Function: clamp a sliding head to its guide rod by hand, at any height, against 200 N along the rod.

All distances are from the rod's axis, along the screw's. The rod is 16 mm, hard chromed, and must not be marked, since bushes slide on it. A bronze bush surrounds it out to 10 mm, with an 8 mm hole for access. A fixed M8 nut runs from 13.5 to 20 mm. Outside it comes a plastic taper handle with an M8 thread 16 mm deep, which has to stay clear of the nut when locked. High-strength threadlocker fixes the handle to the screw, so that unlocking doesn't unscrew it.

The operator turns the handle with about 1.5 N m. The rod's far side is backed by the bush, so friction works on both sides. Up to thirty lockings a day; 400 a year.

Brass is much softer than hard chrome, so the tip wears and the rod doesn't. C360 also turns easily, and the whole screw comes off the lathe in one go.

At 1.5 N m an M8 thread pushes with roughly 1.5 / (0.2 × 0.008) = 940 N. With friction of 0.16 on both sides of the rod that holds 300 N. Grease could bring it under 200 N, so this needs a test.

The tip is 6 mm across and 3 mm long. It passes through the bush's 8 mm hole with room round it, and is thinner than the thread's root, so it can spread a little and still come out through the nut. A short cone leads up to the thread, which stays outside the bush.

The length is 31 mm. With 16 mm in the handle, that leaves 3 mm between handle and nut when locked. Tip wear may use up less than 2 mm of it: the full thread starts at 12 mm, and at 10 mm it would reach the bush and could bind in its hole before the tip grips. The screw must be changed before then.

The model, in FreeCAD:

```python
"""Lock screw. M8, in brass so that its tip doesn't mark the guide rod.

The origin is the end of the tip, 8 mm from the rod's axis when locked; z runs outward to the handle.
"""

import FreeCAD as App
import Part
from FreeCAD import Vector

LOCK_L = 31
LOCK_TIP_D = 6
LOCK_TIP_L = 3


def turned(*points):
    """A solid of revolution about Z, from its (radius, z) outline."""
    outline = [Vector(r, 0, z) for r, z in points]
    face = Part.Face(Part.makePolygon(outline + outline[:1]))
    return face.revolve(Vector(0, 0, 0), Vector(0, 0, 1), 360)


tip = LOCK_TIP_D / 2

result = turned((0, 0), (tip, 0), (tip, LOCK_TIP_L), (4, LOCK_TIP_L + 1), (4, LOCK_L - 0.8), (3.2, LOCK_L), (0, LOCK_L))
Part.show(result)
```
